A 60 kg drone stands on two skids, one at each side. Each has two legs and a run along the ground. Coordinates in mm from the aircraft's middle at ground level, right-hand side:
- The legs enter upright sockets of 22.4 mm bore at (148, ±200), open from z = 416 to 468. An M5 bolt crosses each at z = 446, level and at 45 degrees to the axes.
- Clamps of 22 mm bore hold the legs at (207, ±294, 246). They are 54 mm long and lie along the line from (148, ±200, 382) to (302, ±446, 28).
- Two foam sleeves, 200 long and centred at y = ±188, carry the ground run with its axis at x = 302, z = 27.5. They need a straight run.
- A hard landing puts 565 N upward on the front sleeve and 324 N on the rear one.
- Wet grass and mud; 240 a year.

Sockets, clamps and sleeves all want the same round section, so one 22 mm tube runs from socket to socket with four bends and no joints.

Taken as a beam on its two clamps, the skid bends by at most 565 N x 106 mm = 60 N m, at the front sleeve. With a 1.5 mm wall the tube's section modulus is 464 mm³, which gives 129 MPa. The sleeve also stands 95 mm outside its clamp, which puts 54 N m on the leg there. 6061 in T6 yields at about 275. The tube is bent in T4, not annealed, and aged to T6 afterwards, because the lower bends turn through 122 degrees.

All bends have a 66 mm radius, three diameters. At the top the bend ends about 11 mm below the socket, so the leg enters straight. On the ground 651 mm stay straight, enough for both sleeves.

Each leg has a 5.5 mm hole through both walls for its cross bolt. The tube is anodised.

The model, in CadQuery:

```python
"""Skid."""

import math
import cadquery as cq

SIDES = (1, -1)
CLEAR = {2.9: 3.2, 3: 3.4, 3.5: 3.9, 4: 4.5, 5: 5.5, 6: 6.6}


def tan(degrees):
    return math.tan(math.radians(degrees))


def both_y(half):
    """An outline from its half at +y."""
    return [*half, *[(p[0], -p[1], *p[2:]) for p in reversed(half) if p[1]]]


ARM_Z = 454                     # level over the ground from which LEG_TOP and LEG_BOLT_Z are measured
LEG_X = 148
LEG_Y = 200
LEG_TOP = 14
LEG_BOLT_Z = -8
SKID_D, SKID_WALL, SKID_BEND, SKID_X, SKID_Y, SKID_LEAN = 22, 1.5, 66, 302, 446, 23.5
FOAM_D = 55
SKID_Z = FOAM_D / 2
SKID_FOOT, SKID_KNEE = (SKID_X, SKID_Y, SKID_Z), (LEG_X, LEG_Y, SKID_Z + (SKID_X - LEG_X) / tan(SKID_LEAN))
SKID_PATH = both_y([(LEG_X, LEG_Y, ARM_Z + LEG_TOP), SKID_KNEE, SKID_FOOT])

path = cq.Wire.makePolygon([cq.Vector(*p) for p in SKID_PATH]).fillet(SKID_BEND)
skid = (
    cq.Workplane("XY", origin=SKID_PATH[0])
    .circle(SKID_D / 2)
    .circle(SKID_D / 2 - SKID_WALL)
    .sweep(path)
)

for s in SIDES:
    bolt = cq.Plane(origin=(LEG_X, s * LEG_Y, ARM_Z + LEG_BOLT_Z), xDir=(0, 0, 1), normal=(1, s, 0))
    skid = skid.cut(cq.Workplane(bolt).circle(CLEAR[5] / 2).extrude(SKID_D / 2 + 1, both=True))

result = skid
```
